A carriage pushes five slats ahead of itself to support a cable chain, and one part must carry them all from a ledge on the carriage. From the ledge's shoulder, the carriage's centreline and the ledge's top, the ledge is 40 mm deep and runs from 102 to 247 mm across. The slats are tubes 80 mm wide, centred at −200, −90, 90, 200 and 520 mm across; they start 42 mm ahead, end about 985 mm ahead, and have their tops at ledge height. Each weighs 25 N and may carry 24 N of chain near its tip. Fixed parts stand beyond −250 and 570 mm across, as high as the ledge's top or higher, and a fixed strip from 250 to 392 mm across lies 3 mm below that top. The need is 300 a year, for dry halls.

The slats hang out almost a metre, so any twist in this bar lowers their tips. Each slat twists it with about 25 N × 0.46 m + 24 N × 0.91 m = 33 Nm. In 100 x 20 mm flat bar the tip furthest from the ledge sinks 0.9 mm from that twist; at 10 mm thick it would be nearly 7.

The bar lies on the ledge and the slats hang under it, which puts their tops level with the ledge. It is 800 mm long, flush with the outer slats and 10 mm clear of the fixed parts at its ends, and it passes 3 mm above the fixed strip.

Three M10 clearance holes fix it to the ledge. Each slat gets two 8 mm dowel holes, which keep it pointing straight, and two M10 threads. All 23 holes are made in one jig. Round-edged S235 bar needs dressing only at its sawn ends.

CAD program (FreeCAD, mm):

```python
"""Tray bar. Its x runs across from the carriage's centreline, y back from the ledge's shoulder and z up from the ledge's top, so the bar lies at negative y.
The points in the tables have x ahead and y across, and are turned into place."""

import FreeCAD as App
import Part
from FreeCAD import Vector

CHAIN_TRAY = dict(w=100, t=20, r=2, slats=(-200, -90, 90, 200, 520), screws=[(18, y) for y in (125, 175, 225)])  # its slats pass between the fixed parts
SLAT = dict(w=80, screws=[(84, -26), (84, 26)], dowels=[(54, -26), (54, 26)])  # x from the ledge's shoulder
CLEAR = {3: 3.4, 4: 4.5, 5: 5.5, 6: 6.6, 8: 9, 10: 11, 12: 13.5, 16: 17.5, 20: 22, 24: 26}
EDGE = dict(cut=0.5)  # chamfers on the edges that a hand meets


def bevelled(x0, z0, x1, z1, size=EDGE["cut"]):
    corners = [
        (x0 + size, z0), (x1 - size, z0), (x1, z0 + size), (x1, z1 - size),
        (x1 - size, z1), (x0 + size, z1), (x0, z1 - size), (x0, z0 + size),
    ]
    points = [Vector(x, 0, z) for x, z in corners]
    return Part.Face(Part.makePolygon(points + points[:1]))


def seat(d, mouth, floor, lead):
    """A machined bore with a lead-in at its mouth."""
    points = [
        Vector(0, 0, floor),
        Vector(d / 2, 0, floor),
        Vector(d / 2, 0, mouth - lead),
        Vector(d / 2 + lead, 0, mouth),
        Vector(0, 0, mouth),
    ]
    profile = Part.Face(Part.makePolygon(points + points[:1]))
    return profile.revolve(Vector(0, 0, 0), Vector(0, 0, 1), 360)


SLAT_SCREWS, SLAT_DOWELS = (
    [(x, y + across) for y in CHAIN_TRAY["slats"] for x, across in points]
    for points in (SLAT["screws"], SLAT["dowels"])
)

w, t = CHAIN_TRAY["w"], CHAIN_TRAY["t"]
near = CHAIN_TRAY["slats"][0] - SLAT["w"] / 2
far = CHAIN_TRAY["slats"][-1] + SLAT["w"] / 2

bar = Part.makeBox(far - near, w, t, Vector(near, -w, 0))
long_edges = [e for e in bar.Edges if e.BoundBox.XLength > 1]
bar = bar.makeFillet(CHAIN_TRAY["r"], long_edges)
bar = bar.common(bevelled(near, 0, far, t).extrude(Vector(0, -w, 0)))

holes = []
for d, points in ((CLEAR[10], CHAIN_TRAY["screws"]), (10, SLAT_SCREWS), (8, SLAT_DOWELS)):
    bore = seat(d, t, 0, EDGE["cut"])
    holes += [bore.translated(Vector(y, -x, 0)) for x, y in points]

result = bar.cut(holes)
Part.show(result)
```
